We need a wall that keeps water in a fogger's pump bay out of the mains bay behind it. Measure x from the cabinet's rear face, y from its middle, z from the ground.

It stands on a floor whose top is at z 227.5 and flat up to x 246, between side walls 394 mm apart. Ledges on those walls, undersides at z 509, reach in to y ±178. Between them the deck's underside, z 510, must seal on this wall through sponge tape 6 wide and 1.5 thick.

Behind hangs a plate with about 3 kg of electrics, its front face at x 219.5, on M5 points at (y, z) (160, 391), (−160, 277), (−160, 487) and (31, 485). In front, a pump bracket takes M5 screws at (±91, 278) and (±91, 342). Five leads pass a sealed entry for a 20 mm hole at (−135, 258). Yearly need: 400.

A bare sheet edge can't press on tape and gives little to weld to the side walls, so the wall gets lips. It is laser-cut from 1.5 mm DC01 and folded forwards on three sides, 16 mm deep, which ends at x 244, still on the floor.

The top lip lies at z 509, under the ledges. That leaves 1 mm below the deck, so the 1.5 mm tape is squeezed by a third, and the lip's flat is wide enough for its 6 mm. Where the lips meet, the corners are welded shut; the foot stands on the floor and takes a bead of sealer.

There are no vents. Four 7.1 holes take pressed-in M5 standoffs for the electrics, and four of 6.4 take clinch nuts for the pump bracket, so each side is screwed from its own bay. The only other opening is the 20 mm hole for the leads.

The part in CadQuery (millimetres):

```python
"""Bulkhead. Closed: its top lip lies under the ledges and bears the deck's tape, and a bead of seam sealer runs along its foot and its lips."""

import cadquery as cq

SKIN = 1
FRAME = 1.5
CLINCH = {3: (4.2, 6.3, 1.5), 4: (5.4, 7.9, 2), 5: (6.4, 8.7, 2), 6: (8.7, 11, 4)}  # self-clinching nuts: hole, body, height
STANDOFF = {3: 4.2, 5: 7.1}  # self-clinching standoffs: hole; those of M5 need sheet of 1.3 or more
CORNER_GAP = 0.2
HALF = 198
SEAM_Z = 510
BELLY_Z = 226
INSIDE = HALF - SKIN
BULKHEAD_X, BULKHEAD_LIP = 228, 16  # it shuts the mains bay off from the pump bay, up to the deck
LEG_Y = 160
BRACKET_YS = (-80, 80)
PUMP_Z = 310
BRACKET_SCREWS = [(y + s * 11, PUMP_Z + k * 32) for y, s in zip(BRACKET_YS, (-1, 1)) for k in (-1, 1)]
BULKHEAD_GROMMET = (-135, 258)
BULKHEAD_HOLE = 20
PLATE_SCREWS = [(LEG_Y, 391), (-LEG_Y, 277), (-LEG_Y, 487), (31, 485)]


def block(x0, x1, y0, y1, z0, z1):
    return cq.Workplane("XY", origin=((x0 + x1) / 2, (y0 + y1) / 2, (z0 + z1) / 2)).box(
        abs(x1 - x0), abs(y1 - y0), abs(z1 - z0)
    )


lip, bottom, top, bend = BULKHEAD_X + BULKHEAD_LIP, BELLY_Z + FRAME, SEAM_Z - SKIN, 2 * FRAME
back, inner = BULKHEAD_X + FRAME, INSIDE - FRAME

# the web with its side lips
sides = (
    block(BULKHEAD_X, lip, -INSIDE, INSIDE, bottom, top - bend)
    .edges("|Z and <X")
    .fillet(bend)
    .cut(block(back, lip, -inner, inner, bottom, top - bend).edges("|Z and <X").fillet(FRAME))
)

# the web with its top lip
head = (
    block(BULKHEAD_X, lip, bend - INSIDE, INSIDE - bend, bottom, top)
    .edges("<X and >Z")
    .fillet(bend)
    .cut(block(back, lip, bend - INSIDE, INSIDE - bend, bottom, top - FRAME).edges("<X and >Z").fillet(FRAME))
)

wall = sides.union(head)
for s in (-1, 1):  # the lips meet at the corners, which are welded shut
    wall = wall.union(block(BULKHEAD_X + bend, lip, s * (INSIDE - bend), s * (INSIDE - SKIN), top - FRAME, top))
    wall = wall.union(
        block(BULKHEAD_X + bend, lip, s * (INSIDE - FRAME), s * INSIDE, top - bend, top - FRAME - CORNER_GAP)
    )

for points, d in (
    (PLATE_SCREWS, STANDOFF[5]),
    (BRACKET_SCREWS, CLINCH[5][0]),
    ([BULKHEAD_GROMMET], BULKHEAD_HOLE),
):
    wall = wall.cut(cq.Workplane("YZ", origin=(BULKHEAD_X - 1, 0, 0)).pushPoints(points).circle(d / 2).extrude(FRAME + 2))

result = wall
```
